Close the front of a robot's work table, 500 times a year. The frame is 60 mm square tube, 1,710 mm long and 870 deep, and carries a deck with a drain, whose top is 900 mm above the floor. Coolant on the deck must not run over the front edge, where the operator stands. The table's ends have similar edges, 98 mm wide, which this one has to meet at the corners.

Measured from the frame's right end and the floor, a door 560 wide and 565 high has its centre 383 mm in and its lower edge at 135. It hangs on two 50 mm hinges with their pins 102 mm in, centred at 245 and 590, and their M5 screws are 30 mm apart each way. An emergency stop for a 22 mm hole sits 1,263 mm in, at 780. The frame is tapped M6 for this part: in each front leg 30 mm in from the frame's end, at 200, 410 and 620, and along the middle of the top tube, under 8 mm holes in the deck, 80, 110 and 605 mm in from each end. Leave 80 mm free above the floor for cleaning.

One sheet can be both wall and deck edge. I laser cut it from 2 mm DC01, fold the top inward over the deck, and powder coat it. The wall is 822 mm high, from 80 to 902 mm above the floor, so the fold lies on the deck and can be sealed there. This stops coolant at the edge without a separate rim, but only up to 2 mm deep, so the deck's drain must be kept clear.

The folded rim is 58 mm wide and lies over the frame's tube, where six screws clamp it. Its ends are cut at a slant to meet the 98 mm rims of the table's ends. Six more screws hold the wall to the legs.

The door opening is 564 × 569 mm, 2 mm larger than the door all round. Four 5.5 mm holes beside it take the hinges, and a 22.3 mm hole the stop button. Hands meet these edges, so the open ones are broken by 0.3 mm.

The part in CadQuery (millimetres):

```python
"""Front panel. The origin is the middle of the wall's lower outside edge, 80 above the floor; y runs to the operator's left, z up."""

import cadquery as cq

M5_CLEAR = 5.5
DECK_TOP = 900
FRAME_RIGHT, FRAME_LONG = 213, 1710
TUBE = 60
PANEL, PANEL_FROM, LONG_RIM, SIDE_RIM, MITRE = 2, 80, 58, 98, 1
EDGE_BREAK = 0.3  # on the panel's open cut edges
PANEL_SCREWS_UP = (200, 410, 620)
RIM_SCREWS = (-775, -745, -250, 250, 745, 775)
DOOR = (560, 565)
DOOR_AT = (-472, 135)
DOOR_GAP = 2
HINGE_HOLES = 30
HINGES_UP = (110, 455)
STOP_AT, STOP_HOLE = (-1050, 780), 22.3  # the emergency stop: x, counted so that the frame's right end is at 213, and height above the floor

MIDDLE = FRAME_RIGHT - FRAME_LONG / 2
PANEL_HIGH = DECK_TOP + PANEL - PANEL_FROM
STOP_ON_PANEL = (MIDDLE - STOP_AT[0], STOP_AT[1] - PANEL_FROM)


def panel_holes(long):
    """A panel's screws into the legs, as (along, height)."""
    return [(side * (long - TUBE) / 2, z - PANEL_FROM) for side in (-1, 1) for z in PANEL_SCREWS_UP]


def hinge_screws(side, at=(0, 0)):
    """Those of both hinges in the door (side 1) or beside it (side -1), counted from the middle of the door's lower edge."""
    line = at[0] - (DOOR[0] + DOOR_GAP) / 2
    return [(line + side * HINGE_HOLES / 2, at[1] + up + way * HINGE_HOLES / 2) for up in HINGES_UP for way in (-1, 1)]


def mitre(long, rim_wide, other_rim):
    """Where the mitred end of a panel's rim starts and ends, as (in from the wall's outside, along)."""
    half = long / 2 + PANEL - MITRE
    return (3 * PANEL, half - 3 * PANEL), (rim_wide, half - other_rim)


def is_open(edge):
    """Whether an edge runs along a cut, not across the sheet's thickness or along its bend."""
    c = edge.Center()
    across = abs(c.x - PANEL / 2) < 1e-4 or abs(c.z - (PANEL_HIGH - PANEL / 2)) < 1e-4
    bend = abs(c.x - 2 * PANEL) < 1e-4 or abs(c.z - (PANEL_HIGH - 2 * PANEL)) < 1e-4
    return not (across or bend)


(start, half), (_, inner_half) = mitre(FRAME_LONG, LONG_RIM, SIDE_RIM)
foot = (DOOR_AT[0], DOOR_AT[1] - PANEL_FROM)

# A wall with its top folded in as the table's rim: x from its outside inward, y along it.
sheet = (
    cq.Workplane("XZ")
    .moveTo(0, 0)
    .lineTo(PANEL, 0)
    .lineTo(PANEL, PANEL_HIGH - 2 * PANEL)
    .tangentArcPoint((PANEL, PANEL), relative=True)
    .lineTo(LONG_RIM, PANEL_HIGH - PANEL)
    .lineTo(LONG_RIM, PANEL_HIGH)
    .lineTo(2 * PANEL, PANEL_HIGH)
    .tangentArcPoint((-2 * PANEL, -2 * PANEL), relative=True)
    .close()
    .extrude(half, both=True)
)
outline = (
    cq.Workplane("XY")
    .polyline([(0, -half), (start, -half), (LONG_RIM, -inner_half), (LONG_RIM, inner_half), (start, half), (0, half)])
    .close()
    .extrude(PANEL_HIGH)
)
opening = (
    cq.Workplane("YZ")
    .center(foot[0], foot[1] + DOOR[1] / 2)
    .rect(DOOR[0] + 2 * DOOR_GAP, DOOR[1] + 2 * DOOR_GAP)
    .extrude(PANEL)
    .edges("|X")
    .fillet(DOOR_GAP)
)
sheet = sheet.intersect(outline).cut(opening)
sheet = sheet.edges().filter(is_open).chamfer(EDGE_BREAK)

for places, d in [
    (panel_holes(FRAME_LONG), 8),
    (hinge_screws(-1, foot), M5_CLEAR),
    ([STOP_ON_PANEL], STOP_HOLE),  # 22 mm operator
]:
    sheet = sheet.cut(cq.Workplane("YZ").pushPoints(places).circle(d / 2).extrude(PANEL))

rim_holes = (
    cq.Workplane("XY", origin=(0, 0, PANEL_HIGH - PANEL))
    .pushPoints([(PANEL + TUBE / 2, y) for y in RIM_SCREWS])
    .circle(8 / 2)
    .extrude(PANEL)
)

result = sheet.cut(rim_holes)
```
